A generator stands on a mower's deck with its shaft pointing down through the mounting plate, and a belt drives it from below. This is the pulley for that shaft.

Measured down from the mounting face:
- Plate: 4 mm thick. The shaft passes through a curved slot 40 mm wide, along which the generator swings to tension the belt.
- Shaft: 17 mm, from a 22 mm shoulder at 1 mm to its end at 15 mm, tapped M6. A 5 mm key, 12 long with round ends, stands 2 mm proud.
- Fixing: an M6 flange screw, 16 long, with a washer 25 mm wide and 4 thick.
- Belt: cogged XPA, 12.7 × 10 mm, its middle at 15 mm.
- A cover lies at 35 mm.
- The engine's pulley has a 100 mm pitch diameter; the generator must run 1.25 times as fast.

3750 rpm, 5 N m, warm and dusty. 500 a year; fitted and removed from below.

The belt runs level with the shaft's end, yet the pulley has to bear on a shoulder up inside the plate. So an 18 mm wide rim carries a hub 36 mm round and 5 mm high, which rises into the 40 mm slot with 2 mm to spare on each side. The rim stays 2 mm below the plate.

The pitch diameter is 100 / 1.25 = 80 mm, and the outside 85.6. Underneath, a recess 30 mm wide and 8 deep brings the washer and M6 screw up to the short shaft. It leaves a bore 15 mm long, 1 mm more than the shaft, so the washer clamps the pulley and not the shaft's end.

The key presses with 5 / 0.0085 = 590 N on 7 × 2 mm of straight flank, 42 MPa, which 6061-T6 bears easily. Groove, bore and recess are turned in one chucking to run true; the keyway is broached.

The model, in FreeCAD:

```python
"""Generator pulley. The origin is the middle of the rim, 15 mm below the mounting face; +z points up to the generator."""

import math
import FreeCAD as App
import Part
from FreeCAD import Vector


def tan(degrees):
    return math.tan(math.radians(degrees))


BELT_W = 12.7
BELT_PITCH_H = 2.8
BELT_ANGLE = 34
GENERATOR_PULLEY_D = 80
PULLEY_W = 18
GROOVE_DEPTH = 13.8
GROOVE_FLOOR = BELT_W - 2 * GROOVE_DEPTH * tan(BELT_ANGLE / 2)
GENERATOR_SHAFT, GENERATOR_KEY, GENERATOR_KEY_WAY, PULLEY_HUB, PULLEY_RECESS = 17, 5, 2.3, (36, 5), (30, 8)


def keyway(bore, width, depth):
    return Part.makeBox(bore / 2 + depth, width, 100, Vector(0, -width / 2, -50))


def pulley_blank(pitch_d):
    """The half section of a pulley for an SPA or XPA belt."""
    r, w = pitch_d / 2 + BELT_PITCH_H, PULLEY_W / 2
    half = [(r - GROOVE_DEPTH, GROOVE_FLOOR / 2), (r, BELT_W / 2), (r, w - 0.5), (r - 0.5, w), (0, w)]
    points = [Vector(x, 0, -z) for x, z in half[::-1]] + [Vector(x, 0, z) for x, z in half]
    return Part.Face(Part.makePolygon(points + points[:1]))


top = PULLEY_W / 2 + PULLEY_HUB[1]

pulley = pulley_blank(GENERATOR_PULLEY_D).revolve(Vector(0, 0, 0), Vector(0, 0, 1), 360)
pulley = pulley.fuse(Part.makeCylinder(PULLEY_HUB[0] / 2, top)).removeSplitter()
pulley = pulley.cut(Part.makeCylinder(GENERATOR_SHAFT / 2, 100, Vector(0, 0, -50)))
rims = [e for e in pulley.Edges if isinstance(e.Curve, Part.Circle) and abs(e.CenterOfMass.z - top) < 1e-4]
pulley = pulley.makeChamfer(0.5, rims)
pulley = pulley.cut(Part.makeCylinder(PULLEY_RECESS[0] / 2, PULLEY_RECESS[1], Vector(0, 0, -PULLEY_W / 2)))
pulley = pulley.cut(keyway(GENERATOR_SHAFT, GENERATOR_KEY, GENERATOR_KEY_WAY))

result = pulley.removeSplitter()
Part.show(result)
```
